This hub joins a robot's road wheel and a belt pulley to the drive axle, and comes off by hand with the wheel. Datum: the ring on the axle that it is clamped against; sizes run outward.
- Axle stub: 16.97 mm across, ending at 47.5; key 5 mm wide and 20 long, centred at 23, its top 10.5 from the axis. A hand knob on an M8 thread clamps the hub from outside.
- Rim: face at 44.5, flat to 88 mm diameter, 31 mm centre hole through its 1.5 mm inner half, four M8 bolts on a 70 mm circle. The outer half is dished away from the hub round its hole.
- Pulley: web from 0 to 3, bore 25, four M3 screws on a 32 mm circle.
- Wheel load: 1,010 N in bumps, at 52. Torque: 8.8 N m at peak.
- Wet and dirty; 600 a year.

The hub must slide off by hand yet run true, so it grips the stub over its whole length with 0.03 mm of play. At 48 mm long it stands 0.5 mm past the stub, so the knob clamps the hub and not the axle.

I turn it from 6061-T6 and anodise it against wear and water. At the key, 8.8/0.0085 = 1,035 N presses on 2 × 15 mm: 35 MPa, which aluminium bears. The keyway is broached through.

The 86 mm flange, 6 thick, stays on the rim's flat and leaves 8 mm outside the bolt circle. A 30.8 mm pilot centres the inner rim half and a 24.8 mm one centres the pulley. The 38 mm hub leaves room for the M8 nuts behind the flange and has four M3 threads, 7 deep, for the pulley. Four 16 mm holes between the bolts lighten the flange.

The model, in CadQuery:

```python
"""Wheel adapter. Z, also called u, runs outward along the axle from the robot's middle; the brief's datum lies at Z = 103."""

import cadquery as cq

WALL = 3
STUB_D = 17
WHEEL_B = 5
WHEEL_L = 20
STUB_KEY = (WHEEL_B, WHEEL_L, 3, 2.3)
RIM_T = 1.5
RIM_HOLE = 31
RIM_JOINT_U = 149
BOLT_CIRCLE = 70
ADAPTER_D, ADAPTER_T, ADAPTER_HUB_D, ADAPTER_END_U, ADAPTER_LEAD_IN = 86, 6, 38, 151, 1
ADAPTER_HOLE_D, ADAPTER_HOLE_R = 16, 31  # they lighten the flange between the bolts
PULLEY_WEB_U = 106
PULLEY_BORE = 25
PULLEY_SCREW_R, PULLEY_THREAD, RIM_BOLT_HOLE = 16, 7, 8.4


def turned(points):
    """The solid of revolution about Z through (radius, z) points."""
    return cq.Workplane("XZ").polyline(points).close().revolve(360, (0, 0, 0), (0, 1, 0))


def drilled(radius, first_angle, d, start, end):
    """Four cylinders on a circle about Z."""
    return (
        cq.Workplane("XY", origin=(0, 0, start))
        .polarArray(radius, first_angle, 360, 4)
        .circle(d / 2)
        .extrude(end - start)
    )


def seat(d, mouth, floor, lead_in):
    """A bore with a lead-in at its mouth."""
    return turned([(0, mouth), (d / 2 + lead_in, mouth), (d / 2, mouth + lead_in), (d / 2, floor), (0, floor)])


def adapter_profile():
    """(diameter, u) round the outside of the wheel adapter: pulley pilot, hub, flange, rim pilot."""
    face, start, c = RIM_JOINT_U - RIM_T, PULLEY_WEB_U - WALL, 0.5
    back, pilot, spigot = face - ADAPTER_T, RIM_HOLE - 0.2, PULLEY_BORE - 0.2
    return [(spigot - 2 * c, start), (spigot, start + c), (spigot, PULLEY_WEB_U), (ADAPTER_HUB_D, PULLEY_WEB_U), (ADAPTER_HUB_D, back - 2), (ADAPTER_HUB_D + 4, back),
            (ADAPTER_D - 2 * c, back), (ADAPTER_D, back + c), (ADAPTER_D, face - c), (ADAPTER_D - 2 * c, face), (pilot, face), (pilot, ADAPTER_END_U - c), (pilot - 2 * c, ADAPTER_END_U)]


profile = adapter_profile()
start = profile[0][1]
keyway = cq.Workplane("XY").box(STUB_D / 2 + STUB_KEY[3], STUB_KEY[0], ADAPTER_END_U, centered=(False, True, False))

adapter = (
    turned([(0, start), *[(d / 2, u) for d, u in profile], (0, ADAPTER_END_U)])
    .cut(seat(STUB_D, start, ADAPTER_END_U, ADAPTER_LEAD_IN))
    .cut(drilled(BOLT_CIRCLE / 2, 0, RIM_BOLT_HOLE, start, ADAPTER_END_U))
    .cut(drilled(ADAPTER_HOLE_R, 45, ADAPTER_HOLE_D, start, ADAPTER_END_U))
    .cut(drilled(PULLEY_SCREW_R, 45, 3, PULLEY_WEB_U, PULLEY_WEB_U + PULLEY_THREAD))  # M3
    .cut(drilled(PULLEY_SCREW_R, 45, 2.5, PULLEY_WEB_U, PULLEY_WEB_U + PULLEY_THREAD + 2))
    .cut(keyway)
)

result = adapter
```
